A toy shark ends in a crescent tail fin with a longer upper lobe, hinged so that it trails freely in the water. It turns on an upright 2.4 mm steel pin between two lips of the last tail link, whose inner faces are 8.1 mm apart. Heights are from the lower lip, distances aft from the pin. The lips reach about 4 mm behind the pin. Ahead of it the link is hollow for 6.5 mm, about 10 mm wide inside at the pin, and its side walls must stop the fin at 30° each way. From 3.9 mm ahead of the pin, a rib 6 mm wide under the link's roof comes down to a height of 7.5 mm. The fin may reach 90 mm aft, 67 mm up and 40 mm down. Children hold the toy by it: design for 10 N downward at 36.5 mm aft, and an estimated 0.3 N m against the end stop. The yearly number is 100,000.

The 10 N load makes 365 N mm at the pin, and the two eyes are only 5.6 mm apart, so each carries 65 N. They are about 2 mm thick with 2.6 mm bores, and follow the bulb's round side, from 6.8 mm wide inside to 5.2 mm outside. The section beside the bore is about 7 mm², stressed to 9 MPa.

The stop is harder. Two cheeks reach 4.7 mm ahead of the pin into the link and meet its walls at 30°. I tie them together above and below, so that they form a closed nose 6.2 mm high instead of two loose prongs. It still needs a bend test.

The blade is ABS, 2.8 mm thick with 1 mm edges, 85 mm high and reaching 57 mm aft. A bulb blends it into the hinge. The bulb would be over 7 mm thick, so a slide hollows it from the front. The hollow is only about 3.5 mm high, though, and in a bulb 12 mm high it would leave lumps of ABS 4 to 5 mm thick above, below and behind it, which would sink. So the bulb is only about 9 mm high between 8 and 14 mm aft, centred on the hollow, and 3.5 mm thick at 19 mm aft. That leaves at most about 3.5 mm of ABS in one place. The hollow narrows to 2 mm at its end, to keep about 1.2 mm of wall on each side. At 8 mm aft the 10 N load and the 0.3 N m against the stop each stress the bulb to about 5 MPa. Round the pin its oval is 11 mm high, because a lower one would narrow the eyes. The mould parts on the fin's middle plane, and two more slides core the eyes.

CAD program (FreeCAD, mm):

```python
"""Tail fin. y runs aft from the pin and z up; the inner face of the lower lip is at z = 42.3."""

import FreeCAD as App
import Part
from FreeCAD import Vector
from math import hypot, radians, tan

GAP = 0.2
SIDES = (1, -1)  # upper, lower
LIPS = {1: 4.4, -1: 4}  # overhang of the upper and lower lip
LIP_HALF = 2.8
SEAT = {1: 50.4, -1: 42.3}  # inner faces of the lips
TONGUE = (6.8, 2.1)  # width and thickness
END_PLAY = 0.2
PIN_D = 2.4
PIN_PLAY = 0.2
FIN_LEAD = [(8.5, 52), (9.8, 62), (13, 71), (18.5, 78.5), (26.5, 85), (36.5, 91), (48.3, 96.5)]
FIN_TRAIL = [(50.6, 95.3), (48, 86), (46.5, 78.5), (39.5, 77.3), (38.4, 71), (40.3, 62.8), (37.8, 59.3), (33.8, 57.3),
             (34.2, 51.3), (31.6, 45), (33.6, 41), (43, 31.4), (43.2, 26.9), (48.8, 20), (57.2, 13)]
FIN_KEEL = [(55.6, 11.3), (47, 11.8), (36.3, 15.5), (25.5, 21.8), (16.3, 30.3), (9.5, 40)]
FIN_T, FIN_EDGE, FIN_BEVEL = 2.8, 1, 1.1
BULB = [(-4.7, 3.6, 46.3, 5.4), (0, 3.6, 46.3, 5.6), (3.5, 3.5, 46.3, 5.3), (8, 4.1, 46.4, 4.5), (14, 3.7, 46.5, 4.5), (19, 1.75, 46.7, 4.2), (22.5, 0.6, 46.8, 1.2)]  # y, half width, z, half height; low and slim behind the eyes, against sink marks
BULB_CORE = [(-6, 2.2, 44.5, 48.2), (6, 2.05, 44.6, 48.1), (17.5, 1, 45.3, 47.95)]  # y, half width, floor and ceiling
CHEEK_Z = (43.2, 49.4)  # two cheeks, tied together over and under the hollow, reach into the last segment and end the fin's swing


def shifted(a, b, distance):
    """The line through a and b, moved to its left: its normal and its distance from the origin."""
    length = hypot(b[0] - a[0], b[1] - a[1])
    nx, ny = (a[1] - b[1]) / length, (b[0] - a[0]) / length
    return nx, ny, nx * a[0] + ny * a[1] + distance


def crossing(one, other):
    (a, b, c), (d, e, f) = one, other
    return (c * e - b * f) / (a * e - b * d), (a * f - c * d) / (a * e - b * d)


def inset(outline, distance):
    """The outline moved inward all round."""
    sides = list(zip(outline, [*outline[1:], outline[0]]))
    way = 1 if sum(a[0] * b[1] - b[0] * a[1] for a, b in sides) > 0 else -1
    lines = [shifted(a, b, way * distance) for a, b in sides]
    return [crossing(lines[k - 1], lines[k]) for k in range(len(lines))]


def slab(y1, z, way):
    """A block from y = -9 to y1, 9 high, above (way 1) or below (-1) z."""
    return Part.makeBox(18, y1 + 9, 9, Vector(-9, -9, min(z, z + way * 9)))


def lip_reach(way):
    """Radius that the lip's corner sweeps about the pivot, with some play."""
    return hypot(LIP_HALF, LIPS[way] - LIP_HALF / 8) + GAP


def tongue_faces(way):
    """Heights of the outer and inner face of a tongue."""
    outer = SEAT[way] - way * END_PLAY
    return outer, outer - way * TONGUE[1]


def pin_eye(way):
    """The hole in a tongue that runs on the pin."""
    outer, inner = tongue_faces(way)
    r = (PIN_D + PIN_PLAY) / 2
    axis = Vector(0, 0, way)
    hole = Part.makeCylinder(r, abs(outer - inner) + 0.7, Vector(0, 0, inner - way * 0.2), axis)
    flare = Part.makeCone(r, r + 0.7 * tan(radians(30)), 0.7, Vector(0, 0, outer - way * 0.2), axis)
    return hole.fuse(flare)


def spline(points):
    curve = Part.BSplineCurve()
    curve.interpolate(points)
    return curve.toShape()


def fin_outline(x, margin):
    points = [Vector(x, y, z) for y, z in inset([*FIN_LEAD, *FIN_TRAIL, *FIN_KEEL], margin)]
    lead, trail, keel = points[:len(FIN_LEAD)], points[len(FIN_LEAD) - 1:1 - len(FIN_KEEL)], points[-len(FIN_KEEL):]
    lines = [Part.LineSegment(a, b).toShape() for a, b in zip(trail, trail[1:])]
    return Part.Wire([spline(lead), *lines, spline(keel), Part.LineSegment(keel[-1], lead[0]).toShape()])


def oval(y, half, z, high):
    ellipse = Part.Ellipse(Vector(0, y, z + high), Vector(half, y, z), Vector(0, y, z))
    return Part.Wire([ellipse.toShape()])


def bulb_core():
    """The hollow of the tail fin's bulb, open between the cheeks."""
    rings = []
    for y, half, floor, ceiling in BULB_CORE:
        ring = [Vector(-half, y, floor), Vector(half, y, floor), Vector(half, y, ceiling), Vector(-half, y, ceiling)]
        rings.append(Part.makePolygon(ring + ring[:1]))
    return Part.makeLoft(rings, True, True)


levels = [(-FIN_T / 2, FIN_BEVEL), (-FIN_EDGE / 2, 0), (FIN_EDGE / 2, 0), (FIN_T / 2, FIN_BEVEL)]
fin = Part.makeLoft([fin_outline(*level) for level in levels], True, True)
bulb = Part.makeLoft([oval(*section) for section in BULB], True, False, False, 8)
fin = fin.fuse(bulb).removeSplitter()

for way, cheek in zip(SIDES, CHEEK_Z[::-1]):  # the bulb's nose is the hinge's knuckle: two flat eyes, joined by the cheeks
    outer = tongue_faces(way)[0]
    fin = fin.cut(slab(lip_reach(way), outer, way))
    eye = Part.makeCylinder(TONGUE[0] / 2, 30, Vector(0, 0, 30))
    fin = fin.cut(slab(0, cheek, way).cut(eye))

fin = fin.cut(bulb_core())
for way in SIDES:
    fin = fin.cut(pin_eye(way))

result = fin.removeSplitter()
Part.show(result)
```
